- Datum: machine bed z = 0, centre line x = 0, this block's front face y = 0.
- It holds the thrust bearings of a ball screw, axis z 28: a matched pair, each 6 × 17 × 6, from y 3 to 15. A ring threaded M20 × 1 clamps them from behind and ends at y 24.
- Base, from y 0.5 on: floor z 8, channel 28.6 wide, kerbs to z 14. M4 screws at (±10, 12); 3 mm dowels at (9.4, 4.5) and (−9.4, 19.5), standing 4 high.
- Motor plate on the front face: bore Ø20, M3 screws at x ±13, z 20.5 and 35.5.
- Side covers from y 11 on: inner faces x ±18.3 up to z 28 and ±17.2 from z 30.5, roofs from z 39.6 with an 18 mm slot between them, M3 screws at y 17, z 20.5.
- Dust strip on top at z 41.9, M3 screws at (±7.8, 4.5).
- Loads: 150 N thrust both ways, 700 N in a crash at the end of travel, 25 N belt pull, a 0.65 kg motor group on the plate.
- Bearing axis within a 0.06 zone of foot and dowels.
- Yearly need: 1,500.

The bearing axis must sit true to the foot, so I mill the block from 6061 and cut foot, bearing seat and ring thread in one set-up. An extrusion would save little, because the section changes at y 11: the front fills the body's full 42 mm width, the rear steps in to 36.6 mm so that the side covers lap over it.

The 17 H7 seat ends on a shoulder with a 14 mm bore. A crash at the far end puts 700 N / 73 mm² = 10 MPa on that ring. A spigot of 19.94 mm, 1.5 mm long, centres the motor plate on the same axis.

The foot stands on the base's floor and the block clears the tops of the kerbs by 0.2 mm, so only the floor sets its height. Thrust acts 20 mm above it; in a crash, tipping over the front edge pulls 700 × 20 / 11.5 = 1,217 N on two M4 screws, well within their strength. The dowel holes have 0.02 mm of play, so the block lifts off for service.

The model, in FreeCAD:

```python
"""Drive housing."""

import math
import FreeCAD as App
import Part
from FreeCAD import Vector

SCREW_Z = 28
STROKE, OVERRUN = 50, 2
TABLE_Y, MID_STROKE = 105, 101
HOME = MID_STROKE - STROKE / 2 - TABLE_Y
BODY_FRONT = 22
BODY_HALF, NECK_HALF, BODY_TOP = 21, 19, 42
SHOULDER_LOW, SHOULDER_HIGH = 27, 31.5
LEAD_IN = 0.3
PITCH = {2.5: 0.45, 3: 0.5, 4: 0.7}
RUN_OUT = 1.3  # a blind hole is drilled so much deeper than its thread or seat
UP = Vector(0, 0, 1)
DOWN = Vector(0, 0, -1)
BACK = Vector(0, 1, 0)
FRONT = Vector(0, -1, 0)
SIDES = (1, -1)
FLOOR_Z = 8
KERB_Z = 14
CHANNEL_HALF = 14.3
CORNER_R = 3.3
HOUSING_FOOT_Y = 34
HOUSING_FEET = [(10 * s, HOUSING_FOOT_Y) for s in SIDES]
DOWEL_D, DOWEL_L, DOWEL_SUNK = 3, 8, 4  # ISO 2338
DOWEL_FREE = DOWEL_D + 0.02
HOUSING_DOWELS = [(9.4 * s, HOUSING_FOOT_Y - 7.5 * s) for s in SIDES]
SIDE_FRONT, SIDE_IN, SIDE_SCREW_IN, SIDE_SCREW_Z = 33, 18.3, 6, 20.5
SLOT_HALF = 9
STRIP_T = 0.1
STRIP_Z = BODY_TOP - STRIP_T
NEAR_X = 7.8
NEAR_Y = 26.5
CARRIER_L = 44
FIXED_BEARING = (6, 17, 6)
BEARING_Y = 25
BUMPER_H = 6
HOUSING_BACK = TABLE_Y + HOME - OVERRUN - CARRIER_L / 2 - BUMPER_H
HOUSING_L = HOUSING_BACK - BODY_FRONT
HEAD_L = SIDE_FRONT - BODY_FRONT
SPIGOT_D, SPIGOT_H, SHOULDER_BORE = 20, 1.5, 14
SPIGOT_R = SPIGOT_D / 2 - 0.03
RING_D = 20
RING_PITCH = 1
RING_TAP, RING_DRILL = 6.6, 8.4
PLATE_BOLTS = [(13 * a, SCREW_Z + 7.5 * b) for a in SIDES for b in SIDES]
FOOT_TAP, DOWEL_SEAT = 8, DOWEL_L - DOWEL_SUNK + 0.5

# holes: at, into, kind, d, depth
HOUSING_PLATE = [([(x, 0, z) for x, z in PLATE_BOLTS], BACK, "tap", 3, 7)]  # motor plate
HOUSING_FOOT = [
    ([(x, y - BODY_FRONT, FLOOR_Z) for x, y in HOUSING_FEET], UP, "tap", 4, FOOT_TAP),  # foot
    ([(x, y - BODY_FRONT, FLOOR_Z) for x, y in HOUSING_DOWELS], UP, "ream", DOWEL_FREE, DOWEL_SEAT)]  # dowel
HOUSING_CROSS = [
    ([(NEAR_X * s, NEAR_Y - BODY_FRONT, STRIP_Z) for s in SIDES], DOWN, "tap", 3, 5.6),  # cap
    *[([(SIDE_IN * s, HEAD_L + SIDE_SCREW_IN, SIDE_SCREW_Z)], Vector(-s, 0, 0), "tap", 3, 6) for s in SIDES]]  # side cover


def both(half):
    """A symmetric outline from its right half."""
    return half + [(-p[0], *p[1:]) for p in reversed(half)]


def outline(points, y):
    """A face at y through rounded corners (x, z, radius)."""
    corners = []
    for i, (x, z, r) in enumerate(points):
        before, after = points[i - 1], points[(i + 1) % len(points)]
        p = Vector(x, y, z)
        a = (Vector(before[0], y, before[1]) - p).normalize()
        b = (Vector(after[0], y, after[1]) - p).normalize()
        half = a.getAngle(b) / 2
        inward = (a + b).normalize()
        setback = r / math.tan(half)
        corners.append((p + a * setback, p + inward * (r / math.sin(half) - r), p + b * setback))
    edges = []
    for i, (start, middle, end) in enumerate(corners):
        edges.append(Part.LineSegment(corners[i - 1][2], start).toShape())
        edges.append(Part.Arc(start, middle, end).toShape())
    return Part.Face(Part.Wire(edges))


def prism(points, y0, y1):
    return outline(points, y0).extrude(BACK * (y1 - y0))


def turned(points, at, into):
    """Revolves corners (radius, height) about the axis from at along into."""
    corners = [Vector(r, 0, h) for r, h in points]
    face = Part.Face(Part.makePolygon(corners + corners[:1]))
    solid = face.revolve(Vector(0, 0, 0), Vector(0, 0, 1), 360)
    solid.Placement = App.Placement(Vector(*at), App.Rotation(Vector(0, 0, 1), into))
    return solid


def seat(d, depth, at, into, lead=LEAD_IN):
    """A flat-bottomed bore with a lead-in."""
    return turned([(0, 0), (d / 2 + lead, 0), (d / 2, lead), (d / 2, depth), (0, depth)], at, into)


def pilot(kind, d):
    """The drill that goes before the tap or reamer."""
    return d - PITCH[d] if kind == "tap" else round(d - 0.2, 1)


def drill(*sets):
    tools = []
    for places, into, kind, d, depth in sets:
        r, top, core = d / 2, (d + 0.4) / 2, pilot(kind, d) / 2
        floor, point = depth + RUN_OUT, 0.6 * core
        profile = [(0, 0), (top, 0), (r, top - r), (r, depth), (core, depth), (core, floor), (0, floor + point)]
        tools += [turned(profile, at, into) for at in places]
    return tools


BLOCK_FOOT = [(CHANNEL_HALF - 0.15, FLOOR_Z, 0.5), (CHANNEL_HALF - 0.15, KERB_Z + 0.2, CORNER_R)]
TENON = both(BLOCK_FOOT + [(SIDE_IN, KERB_Z + 0.2, 0.5), (SIDE_IN, SHOULDER_LOW - 1, 1), (16.8, SHOULDER_HIGH - 2, CORNER_R), (16.8, 36, 1),
                           (SLOT_HALF - 0.2, 36, CORNER_R), (SLOT_HALF - 0.2, STRIP_Z, 0.5)])
HEAD = both(BLOCK_FOOT + [(BODY_HALF, KERB_Z + 0.2, 0.5), (BODY_HALF, SHOULDER_LOW, 1), (NECK_HALF, SHOULDER_HIGH, CORNER_R), (NECK_HALF, STRIP_Z, 2)])

back, r = (0, HOUSING_L, SCREW_Z), SPIGOT_R
head = prism(HEAD, 0, HEAD_L)
tenon = prism(TENON, HEAD_L, HOUSING_L)
spigot = turned([(0, 0), (r, 0), (r, SPIGOT_H - LEAD_IN), (r - LEAD_IN, SPIGOT_H), (0, SPIGOT_H)], (0, 0, SCREW_Z), FRONT)
body = head.fuse(tenon).fuse(spigot).removeSplitter()

bores = [
    seat(RING_D, RING_TAP, back, FRONT),
    seat(RING_D - RING_PITCH, RING_DRILL, back, FRONT),
    seat(FIXED_BEARING[1], HOUSING_BACK - RING_DRILL - BEARING_Y, (0, HOUSING_L - RING_DRILL, SCREW_Z), FRONT),  # 17 H7
    seat(SHOULDER_BORE, HOUSING_L, (0, -SPIGOT_H, SCREW_Z), BACK)]
for tool in bores + drill(*HOUSING_PLATE, *HOUSING_FOOT, *HOUSING_CROSS):
    body = body.cut(tool)

result = body.removeSplitter()
Part.show(result)
```
